A robot's wrist has a belt room closed by a cast cover, and coolant mist and dust must stay out of it at 0 to 40 °C. The housing's flat face surrounds a room with round ends of 50 mm radius, whose centres are 143 mm apart. The cover has a recess 1.4 mm deep and 60 mm in radius about the first of these centres and a second 142 mm from it, and outside this its rim seats metal to metal. Six M4 screws pass through the joint: one beyond each end, 56 mm from that end's centre, and four at 56 mm to either side of the centre line, 20 mm in from the two centres. Design the seal between the two faces, for 300 wrists a year. Technicians open the cover to reach the belt.

The faces are machined but the cover is a light casting on only six screws, so the seal must be soft. I choose closed-cell NBR foam sheet 2 mm thick; EPDM foam would swell in the oil that coolant carries. When the rim seats, the foam is squeezed to 1.4 mm, by 30%, whatever torque the technician uses.

The ring reaches from 50 mm to 59.8 mm about the recess's centres, just inside the recess. That makes a band 9.8 mm wide. The screws lie within it, in 4.5 mm holes, with at least 2.75 mm of unbroken, squeezed foam on their inner side. Mist that creeps down a screw therefore still meets the seal. Outside the holes only 1.5 mm is left, which merely keeps the ring in one piece.

Cutting with a plotter's knife suits the number and needs no die. The sheet must not go under a laser: NBR foam is often blended with PVC, which then gives off hydrogen chloride. The screw holes also hold the ring in place while the cover goes on.

CAD program (OpenSCAD, mm):

```openscad
// Near gasket.

$fn = 192;

CLEARANCE_4 = 4.5;

FORK_ROOM_R = 50;
NEAR_COVER = 142;
COVER_SCREW_R = 56;
COVER_REBATE_R = 60;
COVER_GASKET_THICK = 2;

function cover_screws(length) = [
    [-COVER_SCREW_R, 0],
    [length + COVER_SCREW_R, 0],
    for (x = [20, length - 20], y = [-COVER_SCREW_R, COVER_SCREW_R]) [x, y]
];

module stadium(length, radius) {
    hull()
        for (x = [0, length])
            translate([x, 0])
                circle(r = radius);
}

module cover_gasket_plate(length) {
    linear_extrude(height = COVER_GASKET_THICK)
        difference() {
            stadium(length, COVER_REBATE_R - 0.2);
            stadium(length, FORK_ROOM_R);
            for (p = cover_screws(length))
                translate(p)
                    circle(d = CLEARANCE_4);
        }
}

cover_gasket_plate(NEAR_COVER);
```
